The wooden grip on a mill's crank has to spin freely, so that it doesn't rub the user's palm. Design the pin it turns on.

Measure from the outer face of the crank's eye. The eye is 18 mm thick, with a plain 10.5 mm hole. Behind it goes a standard M10 nut, 8.4 mm high; the bench's edge passes 16 mm behind the eye, so nothing may reach that far. In front, the grip is 141 mm long with a 14.5 mm bore, and its outer end is 21 mm across. It needs about 1 mm of end play and must not come off.

A user may throw 250 N sideways on the grip. The fitter needs a way to hold the pin while tightening the nut, with the grip already on it. Yearly need: 1,500.

The pin is a turned and blackened 42CrMo4 bar with a 14 mm shank, 142 mm long. That gives the grip 0.5 mm of clearance on diameter and 1 mm of end play. An 18 mm head keeps it on. The head is narrower than the grip's 21 mm end, but stands 4 to 5 mm out from it, depending on the play.

The nut draws the shank's shoulder against the eye, so tightening never pinches the grip. The stud is 10 mm and ends 10 mm behind the eye. Its thread starts 15 mm from the shoulder, away from the worst bending.

With 250 N at mid-grip, 71 mm out, the 10 mm section sees 181 MPa if the shoulder's support is ignored. At the grip's far end it is about 360 MPa. Quenched and tempered 42CrMo4 yields above 650.

A broached 6 mm hexagon socket in the head takes a key from outside. The round hole below it is 2 mm deeper, which leaves room for the broach's chips.

CAD program (OpenSCAD, mm):

```openscad
// Grip spindle. The nut draws its shoulder, z = 0, against the crank's eye; a key in the head holds it meanwhile.

$fn = 96;

CRANK_L = 18;
SPINDLE_STUD = 10;
SPINDLE_OUT = 10;
SPINDLE_HEAD_D = 18;
SPINDLE_HEAD_L = 4;
SPINDLE_D = 14;
SOCKET = 6;  // for a hexagon key
SOCKET_L = 6;
SOCKET_HOLE_L = 8;
GRIP_L = 141;
GRIP_PLAY = 0.5;
SPINDLE_SHANK = GRIP_L + 2 * GRIP_PLAY;
CHAMFER = 1;

top = SPINDLE_SHANK + SPINDLE_HEAD_L;
eps = 0.01;

// stud, shank and head, turned in one piece
module body() {
    end = -CRANK_L - SPINDLE_OUT;
    rotate_extrude()
        polygon([
            [0, end],
            [SPINDLE_STUD / 2 - CHAMFER, end],
            [SPINDLE_STUD / 2, end + CHAMFER],
            [SPINDLE_STUD / 2, 0],
            [SPINDLE_D / 2, 0],
            [SPINDLE_D / 2, SPINDLE_SHANK],
            [SPINDLE_HEAD_D / 2 - CHAMFER, SPINDLE_SHANK],
            [SPINDLE_HEAD_D / 2, SPINDLE_SHANK + CHAMFER],
            [SPINDLE_HEAD_D / 2, top - CHAMFER],
            [SPINDLE_HEAD_D / 2 - CHAMFER, top],
            [0, top]
        ]);
}

module socket() {
    translate([0, 0, top - SOCKET_L])
        cylinder(d = SOCKET / cos(30), h = SOCKET_L + eps, $fn = 6);
}

// turned by half a facet, to stay clear of the socket's flats
module socket_hole() {
    translate([0, 0, top - SOCKET_HOLE_L])
        rotate([0, 0, 180 / $fn])
            cylinder(d = SOCKET, h = SOCKET_HOLE_L - SOCKET_L + eps);
}

module spindle() {
    difference() {
        body();
        socket();
        socket_hole();
    }
}

spindle();
```
